- The front half of a walking robot's electronics housing, fixed to the back of its torso.
- Datum: torso's rear face x = 0, rearward positive; y = 0 in the middle; z = 0 at the torso floor.
- Torso plate: M2.5 nuts at y = ±31, z = 16 and 45; lead windows 15 x 18 mm at y = ±30, z = 30.5, with bare metal edges. Pan screw heads 5 mm across stand 2.1 mm proud of it at y = ±33.5, z = 7.2 and at y = ±16, z = 54.
- Controller board: 50 x 46 mm, front face at x = 6.3, holes at y = ±22, z = 13.5 and 45.5.
- Lid: meets it at x = 25.8, 84 mm wide, z = -12.5 to 72.2, with screws at y = ±34, z = -4 and 65.
- Snap-in power switch: cut-out 19.4 x 13 mm, at x = 17.3, worked from above and safe from knocks.
- 2 mm leads leave downward, three a side, and one upward; none may pull on the board.
- Arms swing past beyond y = ±47.
- The 1.5 kg robot falls on its back. 1,000 a year.

I need a light, tough box with bosses, openings and lead grips in one piece, so it is moulded in ABS with 1.6 mm walls. The sides taper 3° from the lid's seam, and the mould opens there.

The switch sits in a trough 52 mm wide, whose floor is about 9 mm below the cheeks beside it; a fall lands on the cheeks. Its cut-out is closed on all four sides so that the snaps hold, and a slide from above forms it.

Four bosses carry the board 6.3 mm off the torso. Four more in the corners take the lid's screws, in pilots 9 mm deep. The lead windows are 13 x 16 mm, 1 mm smaller all round than the metal ones, so the leads rub on plastic.

Above and below its flat front the box slants away from the torso, past the plate's screw heads. It clears the lower pair by 0.2 mm at most, and the play in the screw holes can use that up, so the box may sit on these heads instead of flat on the plate. The lower slant must start 0.5 mm higher, at z = 12.5: the 318 in PACK_SIDE becomes 318.5.

Six notches in the bottom edge and one in the trough's edge are 4 mm deep and 1.8 mm wide or a little less. They squeeze a 2 mm lead. They open at the seam, so leads are laid in before the lid closes them.

The model, in build123d:

```python
"""Backpack base. Here x runs forward, with the torso's rear face at x = -34.2; z = 0 is the torso floor.
The constants give heights from the ground, which lies 306 mm below that floor."""

import functools
import math
from build123d import *

SHEET = 1.2
WALL = 1.6
DRAFT = 1
RIB_DRAFT = 0.6
SHELL_DRAFT = 3
CLEAR_2_5 = 2.9
PILOT = 1.6
BOSS = 4.4
YOKE = 21  # from here to WAIST_Z: lengths that add up to the torso floor's height above the ground
ROLL_HEIGHT = 32
ANKLE_OFFSET = 25
SHIN = 65
THIGH = 65
HIP_OFFSET = 43
HIP_WEB = 34
ANKLE_Z = ROLL_HEIGHT + ANKLE_OFFSET
KNEE_Z = ANKLE_Z + SHIN
HIP_Z = KNEE_Z + THIGH
HIP_ROLL_Z = HIP_Z + HIP_OFFSET
BLOCK_Z = HIP_ROLL_Z + HIP_WEB + YOKE
WAIST_Z = BLOCK_Z + YOKE
REAR = -33
PACK_SCREWS = [(y, z) for y in (-31, 31) for z in (322, 351)]
CABLE_WINDOWS, CABLE_WINDOW = [(y, 336.5) for y in (-30, 30)], (13, 16)
PACK_X, PACK_SEAM, PACK_BACK = REAR - SHEET, -60, -83
PACK_HALF = 42
PACK_SIDE = [(PACK_X, 318), (PACK_X, 355), (-51, 377.6), (PACK_SEAM, 378.2), (-66, 377.8), (PACK_BACK, 358), (PACK_BACK, 321), (-80, 309), (-66, 293.8), (PACK_SEAM, 293.5), (-50, 294)]
TROUGH_HALF, TROUGH_Z = 26, 369
LID_SCREWS = [(y, z) for y in (-34, 34) for z in (302, 371)]
LEG_NOTCH_Y, SENSOR_NOTCH_Y, NOTCH_DEPTH = {"hip roll": 16, "hip pitch": 21, "ankle pitch": 26}, -19, 4
BOARD_X, BOARD_Z = -40.5, 335.5
BOARD_HOLES = [(x, y) for x in (-22, 22) for y in (-16, 16)]
SWITCH_X = -51.5
SWITCH_CUT_L = 19.4
SWITCH_CUT_W = 13
GUIDE_GRIP = 1.8  # squeezes the 2 mm lead
X = Vector(1, 0, 0)
Y = Vector(0, 1, 0)
ON_FLOOR = (Align.CENTER, Align.CENTER, Align.MIN)


def slope(angle):
    return math.tan(math.radians(angle))


def outline(*corners):
    """A polygon; a third number rounds that corner."""
    with BuildSketch() as shape:
        Polygon(*[c[:2] for c in corners], align=None)
        for c in corners:
            if len(c) == 3:
                fillet(shape.vertices().sort_by_distance((c[0], c[1], 0))[0], c[2])
    return shape.sketch


def dots(places, d):
    with BuildSketch() as pattern:
        with Locations(*places):
            Circle(d / 2)
    return pattern.sketch


def post(d, height, draft=RIB_DRAFT):
    """A drafted boss or core pin: d across at z = 0, wider toward its root above."""
    with BuildPart() as pin:
        Cone(d / 2, d / 2 + height * slope(draft), height, align=ON_FLOOR)
    return pin.part


def pilot_hole(depth, d=PILOT):
    """A cored hole for a tapping screw, from its mouth at z = 0 upward."""
    return post(d + depth * slope(RIB_DRAFT), depth, -RIB_DRAFT)


def lowered(places, z):
    return [(a, b - z) for a, b in places]


@functools.cache
def backpack_form(inset=0):
    """Both halves as one body, from the waist up, with a trough between two raised cheeks."""
    reach = 30
    with BuildPart() as form:
        with BuildSketch(Plane.XZ):
            Polygon(*lowered(PACK_SIDE, WAIST_Z), align=None)
            if inset:
                offset(amount=-inset, kind=Kind.INTERSECTION)
        extrude(amount=PACK_HALF + 1, both=True)
        with BuildSketch():
            wide = PACK_HALF - inset
            flank = [(PACK_SEAM - reach, wide - reach * slope(SHELL_DRAFT)), (PACK_SEAM, wide), (PACK_SEAM + reach, wide - reach * slope(SHELL_DRAFT))]
            Polygon(*[(x, -y) for x, y in flank], *flank[::-1], align=None)
        extrude(amount=100, both=True, mode=Mode.INTERSECT)
        fillet([e for e in form.edges() if abs(e.center().Y) > TROUGH_HALF and abs(e.center().X - PACK_SEAM) > 0.1], 3 - inset)
        for step in (-reach, 0, reach):
            with BuildSketch(Plane.YZ.offset(PACK_SEAM + step)):
                with Locations((0, TROUGH_Z - WAIST_Z - inset - abs(step) * slope(SHELL_DRAFT))):
                    RectangleRounded(2 * (TROUGH_HALF + inset + abs(step) * slope(SHELL_DRAFT)), 30, 1.5 + inset, align=(Align.CENTER, Align.MIN))
        loft(ruled=True, mode=Mode.SUBTRACT)
    return form.part


def backpack_half(way, boss_d):
    """The shell on one side of the seam, with its four corner bosses."""
    seam = Plane((PACK_SEAM, 0, 0), x_dir=Y * way, z_dir=X * way)
    with BuildPart() as half:
        add(backpack_form())
        with BuildPart(mode=Mode.SUBTRACT):
            add(backpack_form(WALL))
            with Locations(*[seam.location * Pos(at) for at in lowered(LID_SCREWS, WAIST_Z)]):
                add(post(boss_d, 25, DRAFT), mode=Mode.SUBTRACT)
        split(bisect_by=seam)
    return half.part


def switch_window():
    """The switch's cut-out, closed on all four sides, and the way of the slide that forms it."""
    with BuildPart() as window:
        with BuildSketch(Plane((SWITCH_X, 0, TROUGH_Z - WAIST_Z - 3))):
            Rectangle(SWITCH_CUT_W, SWITCH_CUT_L - 0.1)
        extrude(amount=40, taper=-DRAFT)
    return window.part


floor = Plane.YZ.offset(PACK_X)
jaw = [(-1, 2), (1, GUIDE_GRIP / 2), (NOTCH_DEPTH, GUIDE_GRIP / 2 - 0.05, 0.8)]
notch = outline(*[(c[0], -c[1], *c[2:]) for c in jaw], *jaw[::-1])  # grips a lead where it leaves
with BuildPart() as base:
    add(backpack_half(1, BOSS))
    with Locations(*[Plane.YZ.offset(BOARD_X).location * Pos(y, z + BOARD_Z - WAIST_Z) for y, z in BOARD_HOLES]):
        add(post(BOSS, PACK_X - BOARD_X - WALL / 2))
        add(pilot_hole(PACK_X - BOARD_X - 1.2), mode=Mode.SUBTRACT)
    with Locations(*[Plane.YZ.offset(PACK_SEAM).location * Pos(at) for at in lowered(LID_SCREWS, WAIST_Z)]):
        add(pilot_hole(9), mode=Mode.SUBTRACT)
    with BuildSketch(floor):
        add(dots(lowered(PACK_SCREWS, WAIST_Z), CLEAR_2_5))
        with Locations(*lowered(CABLE_WINDOWS, WAIST_Z)):
            RectangleRounded(*CABLE_WINDOW, 3)
    extrude(amount=-WALL - 0.2, mode=Mode.SUBTRACT)
    add(switch_window(), mode=Mode.SUBTRACT)
    with BuildSketch(Plane((PACK_SEAM, 0, TROUGH_Z - WAIST_Z))):
        with Locations((0, SENSOR_NOTCH_Y)):  # way out for the sensor's lead
            add(notch)
    with BuildSketch(Plane((PACK_SEAM, 0, PACK_SIDE[-1][1] - WAIST_Z))):  # ways out for the leg leads
        with Locations(*[(0, s * y) for y in LEG_NOTCH_Y.values() for s in (-1, 1)]):
            add(notch)
    extrude(amount=3, both=True, mode=Mode.SUBTRACT)

result = base.part
```
